This part guides the spring bolt that locks one top corner of a carrier's drop gate, and it stands on the gate's 25 mm wide steel top rail. Distances run back from the near face of the fixed keeper, whose axis lies 7 mm above that rail. The bolt is 8 mm thick and 59 mm long. Shut, it reaches 15 mm into the keeper and its 5 mm cross handle stands 34 mm back, pointing away from the cargo. A hand draws it 18 mm, turns the handle up by 90 degrees and lets go, and it must stay open. A spring of 7.5 mm diameter, 38 mm long when shut, pushes on the bolt's tail. With the keeper to the left as seen from the cargo, handle and turn must suit this corner. The bolt carries 430 N sideways, outdoors. 120 a year.

The bolt needs a long guide, a spring seat and a track for its handle, and one drilled bar gives all three. It is 14 mm S235 bright bar, 85 mm long, which welds straight to the rail and puts its axis at the keeper's height.

- **Bore:** 8.3 mm, blind, with a 7 mm floor for the spring. The shut bolt is guided over 40 mm.
- **Slot:** 5.8 mm wide for the 5 mm handle. Its two ends stop the bolt after 18 mm each way.
- **Park:** at the drawn end the slot turns 90 degrees upward and then runs 2 mm back toward the keeper. The spring pushes the handle into that notch and holds it there.
- **Hand:** the turn goes up only with the keeper on this side, so the gate's other corner needs a mirrored barrel.

The bar is drilled and parted first, then slotted on the mill.

CAD program (CadQuery, mm):

```python
"""Latch barrel B. Origin: the middle of its closed end. z runs toward the keeper, whose near face lies at z = 89; x points away from the cargo, and up on the gate is -y."""

import cadquery as cq

FWD = (1, 0, 0)
UP = (0, 0, 1)
LATCH_D = 14
LATCH_L = 85
LATCH_FLOOR = 7
LATCH_BORE = 8.3
THROW = 18
BOLT_Z = 45
STEM_Z = 10
STEM_D = 5
SLOT_W = 5.8
NOTCH = 2
SLOT_FLOOR = 2.2

PARK_Z = BOLT_Z + STEM_Z - THROW
BEND_Z = PARK_Z + (SLOT_W - STEM_D) / 2  # where the barrel's slot turns upward
hand = -1

part = (
    cq.Workplane("XY")
    .circle(LATCH_D / 2)
    .extrude(LATCH_L)
    .faces("<Z")
    .chamfer(1)
    .faces(">Z")
    .workplane()
    .hole(LATCH_BORE, LATCH_L - LATCH_FLOOR)
    .faces(">Z")
    .chamfer(0.5)
)

for way, across, run in ((FWD, (0, hand, 0), THROW), ((0, hand, 0), FWD, NOTCH)):
    side = cq.Plane(origin=cq.Vector(way) * SLOT_FLOOR, xDir=UP, normal=way)
    profile = (
        cq.Sketch()
        .push([(PARK_Z + run / 2, 0)])
        .slot(run + STEM_D - SLOT_W, SLOT_W)
        .reset()
        .push([(BEND_Z, side.yDir.dot(cq.Vector(across)) * LATCH_D / 2)])
        .rect(SLOT_W, LATCH_D)
        .reset()
        .clean()
    )
    part = part.cut(cq.Workplane(side).placeSketch(profile).extrude(LATCH_D))

result = part
```
